This is the left front upright of a welded vending cabinet whose front is one large door. We need 120 a year. Heights are from the top of the sill on which it stands.

- The roof sheet's underside is at 1472.3 mm.
- Three side rails, 31.75 mm square, meet its rear face at 379, 761 and 1281 mm.
- The left side skin is welded to its outer face. Equipment decks slide past its inner face, so it may reach 34 mm in from the skin.
- The door's upper hinge is welded on at 1229 mm. With the door just ajar and someone leaning on its far edge, it pulls sideways with 200 N.
- No frame member ties it to the right-hand post between sill and roof.

With no cross-member at the front, the post has to take the hinge's pull in bending between sill and roof. That moment is 200 x 1229 x 243 / 1472 = 41 N m.

A 31.75 mm square tube with a 1.6 mm wall and rounded corners has a section modulus of about 1730 mm3, so the stress is about 24 MPa. The tube also matches the rails, so their faces line up for welding, and it stays inside the 34 mm that the decks leave.

It is S235 tube, sawn square at both ends to 1472.3 mm. There are no holes: rails, skin, roof and hinge are all welded on, and the post is powder-coated with the frame.

CAD program (build123d, mm):

```python
"""Front post."""

from build123d import *

SKIN = 1.52
POST = 31.75
TUBE_WALL = 1.6
TUBE_R = 3.5
FLOOR_Z = 121
BEAD_Z = 1636
BEARER_H = 38.1
POST_Z = FLOOR_Z + SKIN + BEARER_H
ROOF_Z = BEAD_Z - SKIN
POST_TOP = ROOF_Z - SKIN
CUT = Mode.SUBTRACT


def tube(plane, w, h, length, wall=TUBE_WALL, r=TUBE_R):
    with BuildSketch(plane) as section:
        RectangleRounded(w, h, r)
        RectangleRounded(w - 2 * wall, h - 2 * wall, r - wall, mode=CUT)
    extrude(section.sketch, length)


with BuildPart() as post:
    tube(Plane.XY, POST, POST, POST_TOP - POST_Z)

result = post.part
```
